At the rear of a server slide, one small part cushions the middle member as it arrives and holds the inner member shut by friction.
- It mounts on a steel upright, 1.2 mm thick and rising 9 mm from the floor of the fixed member. The upright is 13.3 wide, except for its top 2.5 mm, which is 14.5 wide.
- The middle member's floor, 1.95 to 3.15 above the fixed floor, runs against the front of it.
- The inner member's two legs pass either side. They are 18.85 apart at the narrowest, 7.65 above the floor, and when shut end 4.4 behind the upright's middle. That member's own floor is 10.3 up.
- Holding force wanted: between 10 and 40 N per slide.
- It is pushed on by hand, without fasteners. Greased surroundings, indoors.
- Yearly need: 40,000.

Friction and cushioning both point to rubber, and grease nearby points to NBR. It is compression moulded.

In plan it is three joined circles. The middle one, 9.2 mm across, meets the middle member. The outer two, 8.6 across, reach 10.1 mm off centre. The legs are 9.43 off centre at their narrowest, so each lobe is squeezed by 0.67 mm. I estimate about 25 N of hold from that, to be tested. The lobes end 4.3 behind the upright's middle, so the legs cover them fully when shut.

It is 9 mm high, level with the top of the upright. A 1.2 x 13.3 slot takes the upright, and the top 2.5 mm widens to 14.5 for its head. The rubber stretches over the head and snaps under it, 0.6 mm a side. The mould parts at that step, so there is no undercut. A 4 mm bore runs down the middle, and the top edge is chamfered.

The part in FreeCAD (millimetres):

```python
"""Bumper."""

import math

import FreeCAD as App
import Part
from FreeCAD import Vector

T, R = 1.2, 0.6  # thickness of the upright and of the floor that TAB_H includes, also the fillet radius; top chamfer
TAB_W = 14.5
TAB_H = 10.2
TAB_NECK, TAB_HEAD = 13.3, 2.5  # the bumper snaps in under the tab's head
LOBE_D, LOBE_Y, BUMPER_D, BUMPER_BORE = 8.6, 5.8, 9.2, 4

height = TAB_H - T

# outline of the middle circle and the two lobes, which meet at (+-x, +-y)
y = (LOBE_Y**2 + (BUMPER_D / 2) ** 2 - (LOBE_D / 2) ** 2) / (2 * LOBE_Y)
x = math.sqrt((BUMPER_D / 2) ** 2 - y**2)
tip = LOBE_Y + LOBE_D / 2
outline = Part.Wire(
    [
        Part.Arc(Vector(x, -y, 0), Vector(BUMPER_D / 2, 0, 0), Vector(x, y, 0)).toShape(),
        Part.Arc(Vector(x, y, 0), Vector(0, tip, 0), Vector(-x, y, 0)).toShape(),
        Part.Arc(Vector(-x, y, 0), Vector(-BUMPER_D / 2, 0, 0), Vector(-x, -y, 0)).toShape(),
        Part.Arc(Vector(-x, -y, 0), Vector(0, -tip, 0), Vector(x, -y, 0)).toShape(),
    ]
)
bumper = Part.Face(outline).extrude(Vector(0, 0, height))

# the only straight edges are the upright ones between the circles
bumper = bumper.makeFillet(T, [e for e in bumper.Edges if isinstance(e.Curve, Part.Line)])
top = max(bumper.Faces, key=lambda f: f.CenterOfMass.z)
bumper = bumper.makeChamfer(R, top.Edges)

bore = Part.makeCylinder(BUMPER_BORE / 2, height)
neck = Part.makeBox(T, TAB_NECK, height, Vector(-T / 2, -TAB_NECK / 2, 0))
head = Part.makeBox(T, TAB_W, TAB_HEAD, Vector(-T / 2, -TAB_W / 2, height - TAB_HEAD))
bumper = bumper.cut(bore).cut(neck).cut(head).removeSplitter()

result = bumper
Part.show(result)
```
